- Where it works: at the driven end of a linear stage in a measuring machine. It holds two guide shafts and the ball screw's fixed bearings.
- Datum: the screw's axis and the block's face toward the carriage; distances in mm.
- Shafts: 25 h6, level with the screw, 55 to each side.
- Bearings: two angular contact, 12 x 28 x 8, side by side, outermost face 25 behind the datum face. A 0.5 shim lies in front of them. A motor mount, 65 square, presses on their outer rings from behind.
- Motor mount screws: four M5 at ±24.75 both ways, reaching 8 in.
- Bed: flat, 160 wide, 35 below the axis. At 12.5 behind the datum face it has 9 mm holes 55 to each side and reamed 5 mm dowel holes 70 to each side.
- A rubber buffer with an M4 stud meets the carriage 32 to one side, 18 below the axis.
- Screw thrust: 1,080 N at peak.
- 120 a year.

Shafts and screw must be parallel, so their seats matter more than anything else here. I mill the block from 6061 bar, 25 x 160 x 70 mm, and bore both shaft seats and the bearing seat in one set-up. The anodising is masked off the fits.

The bearing seat is 28 mm wide and 16.5 deep: two bearings and the shim. The shim is picked so that the motor mount nips the rings. A 24 mm bore runs on through and leaves a shoulder. Its area is π/4 x (28² - 24²) = 163 mm², so the thrust presses with 6.6 MPa.

Thrust acts 35 mm above the bed and tries to tip a foot that is only 25 deep. The two M8 screws stand 12.5 from its edge: 1,080 x 35 / 12.5 = 3.0 kN, or 1.5 kN each, which an M8 with 14 mm in aluminium carries. Dowels keep the position.

A set screw from above locks each shaft. Chamfers of 0.5 mm lead shafts and bearings in.

The model, in CadQuery:

```python
"""Motor end block."""

import math
import cadquery as cq

LEAD_IN = 0.5
PIN_SEAT = 4.98
STAGE_WIDTH = 160
END_BLOCK = 25
BLOCK_HALF = 35
SHAFT_D = 25
SHAFT_Y = 55
SHIM = 0.5
PITCH = {4: 0.7, 5: 0.8, 8: 1.25}
BUMPER_AT = (32, -18)


def holes(face, points, d, depth):
    """Round holes that run from a workplane along its normal."""
    return face.pushPoints(points).circle(d / 2).extrude(depth)


def tap(body, face, points, d, reach):
    """Blind tapped holes for screws that reach that far in, with the core drilled on."""
    pitch = PITCH[d]
    depth = math.ceil(reach + 1.6 * pitch)
    core = round(d - pitch + 0.01, 1)
    return (
        body
        .cut(holes(face, points, d, depth))
        .cut(holes(face, points, core, depth + math.ceil(2 * pitch + 0.5)))
    )


def both(size):
    return (-size, size)


motor_face = cq.Workplane("YZ", origin=(-END_BLOCK, 0, 0))
inner_face = cq.Workplane("ZY")
middle = cq.Workplane("XY", origin=(-END_BLOCK / 2, 0, 0))
bottom = cq.Workplane("XY", origin=(-END_BLOCK / 2, 0, -BLOCK_HALF))

shafts = [(y, 0) for y in both(SHAFT_Y)]
bolts = [(0, y) for y in both(SHAFT_Y)]
pins = [(0, y) for y in both(70)]

# the block, with its shaft bores and the chamfers at their mouths
body = (
    middle.box(END_BLOCK, STAGE_WIDTH, 2 * BLOCK_HALF)
    .cut(holes(motor_face, shafts, SHAFT_D, END_BLOCK))
    .edges("%CIRCLE")
    .chamfer(LEAD_IN)
)
body = body.cut(holes(middle, bolts, 6, BLOCK_HALF))  # set screws
body = tap(body, bottom, bolts, 8, 14)
body = tap(body, inner_face, [BUMPER_AT[::-1]], 4, 8)
body = body.cut(holes(bottom, pins, PIN_SEAT, 9))

body = (
    body
    .cut(holes(motor_face, [(0, 0)], 24, END_BLOCK))
    .cut(holes(motor_face, [(0, 0)], 28, 16 + SHIM))  # two 7001 bearings, and a shim that is picked so that the mount nips them
    .faces("<X")
    .edges("%CIRCLE")
    .edges(cq.selectors.RadiusNthSelector(-1))
    .chamfer(LEAD_IN)
)

# 60 mm servo flange, circle 70
servo_bolts = [(y, z) for y in both(24.75) for z in both(24.75)]
body = tap(body, motor_face, servo_bolts, 5, 8)

result = body
```
